The front of a toy dart glove needs a guard round its moving racks. Sizes in mm; x rearward and z up from the wrist axis, y from the middle.
- It clips down onto a front block: top z 17, front face x −60. The block has openings at x −50 and −42, y ±7.6, each with a ledge on its inner side that faces down at z 12.
- Two racks at y 19.2 to 22.8, up to z 14.2, reach forward to x −76 and must be shielded in front and at the sides.
- A turret folds down above: underside at z 23.5, with two legs that come down to z 13 behind x −36, within y 15.5.
- Roller supports rise to z 23 around x −24, out to y 26.5.
- Round gear housings, 36.8 across about x −24, z 0, stay outside it. So do their legs, which reach forward to x −55 at z −13.5 to 0.5.
- Children grab and knock it, and the parcel gets dropped. 50,000 a year.

With the folded turret at z 23.5, I stop the roof at 22.5. Behind x −38 the roof is cut away, which lets the turret's legs and the roller supports through. Ahead of that nothing comes up through the roof, so it covers the racks. An opening above them to x −69 would be a finger trap: it would be some 9 to 11 mm wide, and after each squeeze the racks' noses spring forward from x −53 to −76, under its front edge. As it is, the noses stay 15 mm ahead of the opening, and the slit between the roof's edge and the block is under 4 mm high.

ABS suits it, since it has to flex at the hooks and take knocks. It is one moulded shell, about 1.6 mm thick, parted along its hem. The hem's corner at x −55.8 has a radius of 3, which clears the top of the housings' legs by over 0.5 mm. A radius of 6 would pass them by only 0.04 mm, which is less than moulded parts vary, so it could rub there.

Four hooks hang from the roof and catch under the block's ledges. Each is 4 mm wide, 1.1 mm thick and some 8.8 mm long, so springing 0.65 mm aside strains it by 1.5 x 1.1 x 0.65 / 8.8² = 1.4 %, which ABS stands. A window in the roof above each hook lets the tool form the barb without a slide.

Hooks alone would let the nose rock. Two inner ribs therefore stand on the block's top and reach down its front face with under 0.3 mm of play.

The model, in CadQuery:

```python
"""Hood."""

import math
import cadquery as cq

WALL = 1.6
DRAFT = 1
FINE = 0.6
HOOK_W, HOOK_T, BARB = 4, 1.1, 0.65  # snap hooks
NOSE_X = -60
LEDGE_Z = 5.8
BLOCK_END_X, BLOCK_Z, CATCH_Z = -37.5, 17, 12
HOOD_HOOKS = [(x, y) for x in (-50, -42) for y in (-7.6, 7.6)]


def corners_of(corners):
    """Corners as (point, radius), anticlockwise."""
    points = [(cq.Vector(c[0], c[1]), c[2] if len(c) > 2 else 0) for c in corners]
    area = sum(a.cross(b).z for (a, _), (b, _) in zip(points, points[1:] + points[:1]))
    return points if area > 0 else points[::-1]


def outline(workplane, corners, inset=0):
    """A closed outline through corners (u, v) or (u, v, radius), moved inward by inset."""
    points, turns = corners_of(corners), []
    for k, (point, radius) in enumerate(points):
        into = (point - points[k - 1][0]).normalized()
        out = (points[(k + 1) % len(points)][0] - point).normalized()
        turn = math.atan2(into.cross(out).z, into.dot(out))
        inward = cq.Vector(0, 0, 1).cross(into + out).normalized()
        point = point + inward * (inset / math.cos(turn / 2))
        radius = max(radius - math.copysign(1, turn) * inset, 0) if radius else 0
        reach, bulge = radius * math.tan(abs(turn) / 2), radius * (1 / math.cos(turn / 2) - 1)
        if radius > 0.35:
            turns.append((point - into * reach, point + inward * math.copysign(bulge, turn), point + out * reach))
        else:
            turns.append((point,))

    start = turns[-1][-1]
    wire = workplane.moveTo(start.x, start.y)
    for first, *arc in turns:
        wire = wire.lineTo(first.x, first.y)
        if arc:
            middle, last = arc
            wire = wire.threePointArc((middle.x, middle.y), (last.x, last.y))
    return wire.close()


def both_y(corners):
    """Half of a plan (x, y), completed."""
    return [*corners, *((c[0], -c[1], *c[2:]) for c in corners[::-1] if c[1])]


def block(x0, x1, y0, y1, start, end, draft=DRAFT):
    """A rectangle of the plan extruded from one level to another, narrowing by the draft."""
    return (
        cq.Workplane("XY", origin=((x0 + x1) / 2, (y0 + y1) / 2, start))
        .rect(x1 - x0, y1 - y0)
        .extrude(end - start, taper=draft)
    )


def snap_hook(top, root, catch):
    """A hook that hangs from a plate (top to root) with its barb toward x, and the window that forms the barb."""
    lead = (
        cq.Workplane("XZ")
        .polyline([(BARB + 0.6, catch + 0.5), (-0.3, catch - 1.4), (BARB + 0.6, catch - 1.4)])
        .close()
        .extrude(HOOK_W, both=True)
    )
    hook = block(-HOOK_T - 0.1, BARB + 0.1, -HOOK_W / 2, HOOK_W / 2, root + 0.2, catch - 1.3, FINE).cut(lead)
    window = block(-0.1, 2.1, -HOOK_W / 2 - 0.3, HOOK_W / 2 + 0.3, top, catch, FINE)
    return hook, window


HOOD_ROWS = [(-21, -95.5, 23, -80, 36.5, 42), (15, -86, 21.5, -74.5, 31.5, 37), (22.5, -81, 19.5, -72, 26.5, 32)]  # z, nose x and y, corner x and y, y at the open rear
HOOD_HEM = [(-100, -9.5), (-78.5, -10.5), (-75.5, -19.5, 1.5), (-58.5, -19.5, 3), (-55.8, 1.2, 3), (-45, 5, 8), (-34, 17.4, 10), (-24, 19.4), (-26, 24), (-100, 24)]


def hood_body(wall=0):
    sections = []
    for z, nose_x, nose_y, corner_x, corner_y, rear_y in HOOD_ROWS:
        plan = both_y([(nose_x, nose_y, 6), (corner_x, corner_y, 12), (-10 + 2 * wall, rear_y)])
        drop = wall * (z > 0) * (1 if z > 20 else 0.3)
        level = z - drop - (0.1 if wall and z < 0 else 0)
        section = outline(cq.Workplane("XY", origin=(0, 0, level)), plan, inset=wall * (0.55 if z > 20 else 1))
        sections.append(section.val())
    return cq.Workplane(obj=cq.Solid.makeLoft(sections, True))


(low, low_x, *_), (crease, crease_x, *_), (top, top_x, *_) = HOOD_ROWS
nose = lambda z: low_x + (crease_x - low_x) * (z - low) / (crease - low)

hood = (
    hood_body()
    .cut(hood_body(WALL + 0.1))
    .intersect(outline(cq.Workplane("XZ"), HOOD_HEM).extrude(200, both=True))
)

# Three ribs run down the nose and end in teeth.
rib = [(nose(-14) - 1.4, -14), (nose(crease) - 1.4, crease + 0.4), (top_x - 0.6, top - 0.4), (top_x + 0.2, top - 0.8), (nose(crease) + 1.2, crease - 0.3), (nose(-14) + 1.4, -14)]
rib_side = cq.Workplane("XZ").polyline(rib).close().extrude(200, both=True)
for y in (-17.5, 0, 17.5):
    hood = hood.union(block(-100, -75, y - 2.6, y + 2.6, -14, top, 1.5).intersect(rib_side))

# The roof is open only from the front block's end: a gap above the racks' noses would trap a finger
opening = both_y([(BLOCK_END_X - 0.5, 26.6, 3), (-5, 30)])
hood = hood.cut(outline(cq.Workplane("XY", origin=(0, 0, top)), opening).extrude(-4, taper=DRAFT))
for y in range(-12, 13, 3):
    hood = hood.cut(block(-67, -61.5, y - 0.8, y + 0.8, top, top - 2))

# Two ribs stand on the front block and brace the nose against its face; four hooks hold them down
front_block = (
    cq.Workplane("XZ")
    .polyline([(NOSE_X - 0.3, LEDGE_Z), (NOSE_X - 0.1, BLOCK_Z), (0, BLOCK_Z), (0, LEDGE_Z)])
    .close()
    .extrude(20, both=True)
)
for y in (-13.5, 13.5):
    brace = block(-100, BLOCK_END_X - 8, y - 0.65, y + 0.65, top - 0.8, LEDGE_Z + 3, FINE)
    hood = hood.union(brace.cut(front_block).intersect(hood_body(0.8)))

hook, window = snap_hook(top, top - WALL - 0.1, CATCH_Z - 0.05)
for x, y in HOOD_HOOKS:
    turn = math.copysign(90, -y)
    hood = hood.union(hook.rotate((0, 0, 0), (0, 0, 1), turn).translate((x, y, 0)))
    hood = hood.cut(window.rotate((0, 0, 0), (0, 0, 1), turn).translate((x, y, 0)))

result = hood
```
